- Pushes litter off a rail before a wheel of a 9.6 t car runs over it, at 0.5 m/s.
- Datum: the rail's centre line and the top of its head.
- Rail head: 50.8 wide. The wheel's flange reaches 44 inboard of the centre line.
- It hangs from a sill, 9.5 thick, whose underside is 56 above the rail. Two 11 mm holes in the sill lie 22 either side of the centre line.
- It must never touch the rail.
- Load: if something jams under it, the drive can push with up to 6 kN.
- It gets scraped, and is replaced in the lane.
- Needed: 48 a year.

This is a part to be hit, so I make it a solid block of 38.1 x 44.45 flat bar. Hung under the sill, it ends 11.5 mm above the rail, which leaves room for bumps in the track.

The front face is 76 wide and covers the rail head with nearly 13 to spare on each side. The ends are mitred at 20 degrees, so the block widens to 104 at the back. Litter on the rail meets the flat front and is pushed along ahead of the wheel; only what reaches a mitred end slides off sideways. The path of the wheel's flange is covered too.

So as drawn the block misses its first need: litter that meets the flat front stays on the rail. The front must become a vee, cut from 50.8 x 44.45 bar: its point 27 ahead of the screws, where the sill reaches 28, and its faces swept back 35 degrees until the block is 104 wide. Litter then slides off sideways as long as its friction on the steel is below tan 35 = 0.7. The threads keep 4 mm of steel before them, and the screws' load falls, since the rear edge then lies 24 behind them.

Two M10 screws come down through the sill into blind threads. A 6 kN push at the bottom edge tips the block about its upper rear edge, 19 mm behind the screws: 6 x 44.45 / 19 = 14 kN, or 7 kN a screw. M10 holds that.

Two saw cuts and two tapped holes make it. It is blackened, since paint would soon be scraped off.

CAD program (build123d, mm):

```python
"""Rail sweeper. It is meant to push litter off the rail before a wheel; its nose lies toward -y.
The origin is the block's middle, on the rail's centre line and 33.8 above the top of its head."""

import math
from build123d import *

SWEEPER_L = 90
SWEEPER_T = 38.1
SWEEPER_H = 44.45
SWEEPER_RAKE = 20
SWEEPER_SCREW = 22
CUT = Mode.SUBTRACT


def holes(d, depth, places):
    """Holes that go in against each place's z."""
    with BuildPart() as tool:
        Cylinder(d / 2, depth, align=(Align.CENTER, Align.CENTER, Align.MAX))
    return [p * tool.part for p in places]


rake = SWEEPER_T / 2 * math.tan(math.radians(SWEEPER_RAKE))
with BuildPart() as block:
    with BuildSketch():
        half = [(SWEEPER_L / 2 - rake, -SWEEPER_T / 2), (SWEEPER_L / 2 + rake, SWEEPER_T / 2)]
        Polygon(*half, *[(-x, y) for x, y in half[::-1]], align=None)
    extrude(amount=SWEEPER_H / 2, both=True)
    add(holes(10, 24, [Pos(s * SWEEPER_SCREW, 0, SWEEPER_H / 2) for s in (-1, 1)]), mode=CUT)

result = block.part
```
